- Carries two roller switches that feel whether an AGV's two lift belts are taut.
- Datum: the frame plate's top for z; x = 0 is 26 mm outside the belts' backs, pointing away from them; y runs along the belts.
- Belts: middles at z = 53 and 69, straight here.
- Switches: M12 barrels, each held by two nuts 17 mm across flats, pointing at the belts.
- Frame: two M5 threads at x = 30, y = ±20.
- A bearing flange stands 32 mm from y = 0 on one side, and the frame's edge lies at x = 42.
- Load: only the switches' springs and knocks in service.
- One per carrier, 200 a year.

The belts are 16 mm apart and the nuts 17 mm wide, so switches set one above the other would collide. I stagger them by 10 mm to each side of the middle. That puts the holes 25.6 mm apart, with room for both nuts, and each roller still meets its own belt.

An angle does the job: 3.42 mm S235, laser cut, bent once and zinc plated. The upright is 81 mm high, 12 mm above the upper switch. The foot points away from the belts, so its screws are reached without touching them, and at 38 mm it stays within the frame's edge. The width of 54 mm clears the bearing flange by 5.

The holes are 12.5 mm. The two nuts on each barrel set how far its plunger is pressed in.

CAD program (OpenSCAD, mm):

```openscad
// Switch bracket. Its foot at z = 0, the face toward the belts at x = 0.

$fn = 96;
eps = 0.01;

LIGHT = 3.42;
CLEAR_M5 = 5.5;
BED_Z = 140;
FACING = 1;  // milled off the lift's seats after welding, all in one set-up
SEAT_Z = BED_Z - FACING;
BEARING = [20, 47, 14];  // 7204
HOUSING_FLOOR = 7;
BEARING_Z = SEAT_Z + HOUSING_FLOOR;
PULLEY_Z = BEARING_Z + 2 * BEARING[2];
PULLEY_HUB = 10;
PULLEY_FLANGE = 2;
BELT_TRACK = 14;
TRACKS_Z = [for (k = [0:1]) PULLEY_HUB + PULLEY_FLANGE + k * (BELT_TRACK + PULLEY_FLANGE)];  // above the pulley's hub face
BELTS_Z = [for (z = TRACKS_Z) PULLEY_Z + z + BELT_TRACK / 2];  // the middle of each belt
WATCH_W = 54;
WATCH_FOOT = 38;
WATCH_HOLE = 12.5;
WATCH_STAGGER = 10;
WATCH_SCREWS = [[30, -20], [30, 20]];
WATCH_SPOTS = [for (k = [0:1]) [(2 * k - 1) * WATCH_STAGGER, BELTS_Z[k] - BED_Z]];  // in the bracket's y and z

function arc(center, r, from, to, steps = 24) =
    [for (i = [0:steps])
        let (a = from + (to - from) * i / steps)
        center + r * [cos(a), sin(a)]];

// Section of a bent sheet, an L with its outer corner at the origin; the inside radius is one thickness.
module folded(foot, height, thickness) {
    bend = [2 * thickness, 2 * thickness];
    polygon(concat(
        [[foot, 0], [foot, thickness]],
        arc(bend, thickness, 270, 180),
        [[thickness, height], [0, height]],
        arc(bend, 2 * thickness, 180, 270)
    ));
}

difference() {
    rotate([90, 0, 0])
        linear_extrude(height = WATCH_W, center = true)
            folded(WATCH_FOOT, WATCH_SPOTS[1][1] + 12, LIGHT);

    for (s = WATCH_SCREWS)
        translate([s[0], s[1], -eps])
            cylinder(h = LIGHT + 2 * eps, d = CLEAR_M5);

    for (s = WATCH_SPOTS)
        translate([-eps, s[0], s[1]])
            rotate([0, 90, 0])
                cylinder(h = LIGHT + 2 * eps, d = WATCH_HOLE);
}
```
